One arm of a robot's wrist fork is screwed to the output hub of a gear unit. This cover closes the arm's bore and lines the two up. Datum: the floor of the recess in the arm's outer side.
- Recess: 166 mm across, 12 deep.
- Arm: cast aluminium, 25 mm thick below the floor, with an 80 mm bore and 18 clearance holes for M10 on a 140 mm circle.
- Hub: lies against the arm's inner side. It has an 80 mm bore, 6 deep, and the M10 threads.
- The screws pass through the cover on 20 mm washers, each tightened to 40 kN. They carry the joint's peak of 2,600 N m by friction.
- The cover may stand up to 5 mm out of the recess.
- Oil mist; 400 a year.

Two bores of the same size invite one plug through both. It is 79.95 mm across and 30 long: 25 mm fill the arm and 5 mm enter the hub, 1 mm short of its floor. A turned part gives that fit directly, so the cover is 6061-T6 bar, turned in two chuckings, with its holes drilled in a jig.

Its flange is 164 mm across and 3 mm thick, under all 18 washers. A washer presses with 40,000 / 219 mm² = 183 MPa. Wrought 6061-T6 stands that, and the flange spreads the load before it reaches the softer casting. The joint slips at 18 × 40 × 0.15 × 0.07 = 7.6 kN m, almost three times the peak.

Inside the screw circle, a raised centre of 116 mm fills the recess flush and leaves 2 mm beside the washers. A disc of about 80 mm on top stands 2 mm out.

The model, in CadQuery:

```python
"""Round cover. Centres the A5 carrier in the fork's thin arm."""

import cadquery as cq

SLIP = 0.05
CLEAR = {3: 3.4, 4: 4.5, 5: 5.5, 6: 6.6, 8: 9, 10: 11, 12: 13.5, 16: 17.5, 24: 26, 36: 42}

hub_circle, hub_screws, hub_screw = 140, 18, 10


def round_cover_section():
    r = (80 - SLIP) / 2
    return [(0, -30), (r - 1, -30), (r, -29), (r, 0), (82, 0), (82, 3), (58, 3), (58, 11), (57, 12), (42, 12), (40, 14), (0, 14)]


cover = (
    cq.Workplane("XZ")
    .polyline(round_cover_section())
    .close()
    .revolve(360, (0, 0), (0, 1))
    .copyWorkplane(cq.Workplane("XY", origin=(0, 0, 3)))
    .polarArray(hub_circle / 2, 180 / hub_screws, 360, hub_screws)
    .circle(CLEAR[hub_screw] / 2)
    .cutBlind(-4)
)

result = cover
```
